Two tapered roller bearings, set back to back, carry a journal in the lever of a robot's arm. Their outer rings must be held apart.

Needs:
- The lever's bore is 46.98 mm. Both outer rings, 47 mm outside, are pressed into it with their back faces 30 mm apart.
- Each back face offers a flat ring from 40 to 46 mm in diameter to bear on.
- A spacer between the inner rings turns inside, 39 mm across at its widest. It is faced to suit the sleeve, so that the bearings get 0.02 mm of preload.
- The axial load between the rings is at most 5 kN.
- The part goes in by hand between the two pressings. It runs in grease, sealed from dust.
- 400 a year.

The part is loaded only in compression, so a plain ring does the job. It is turned from free-cutting bar, parted off and faced to 30 mm. Length and square ends matter, because they set how the two outer rings stand to each other and, with the inner spacer's length, the bearings' preload.

The outside is 46.9 mm, 0.08 mm less than the bore, so it drops in by hand and the bore still keeps it central. The inside is 40 mm. That matches the inner edge of the rings' flat back faces and leaves 0.5 mm all round the turning spacer.

The wall is 3.45 mm. Its area is π/4 × (46.9² − 40²) = 471 mm², so 5 kN presses it with 11 MPa. The 0.5 mm chamfers leave each end a flat face from 41 to 45.9 mm, π/4 × (45.9² − 41²) = 334 mm², which bears 15 MPa. Plain unhardened steel is enough.

The model, in FreeCAD:

```python
"""Lever sleeve."""

import FreeCAD as App
import Part
from FreeCAD import Vector

LEAD_IN = 0.5

CUP_SEATS = (25, 55)
PIN_BEARING = 47
LEVER_SPAN = CUP_SEATS[1] - CUP_SEATS[0]

outside = Part.makeCylinder((PIN_BEARING - 0.1) / 2, LEVER_SPAN)
bore = Part.makeCylinder(40 / 2, LEVER_SPAN)
solid = outside.cut(bore)

# a lead-in on every edge that stands out
rims = [e for e in solid.Edges if isinstance(e.Curve, Part.Circle)]
result = solid.makeChamfer(LEAD_IN, rims)
Part.show(result)
```
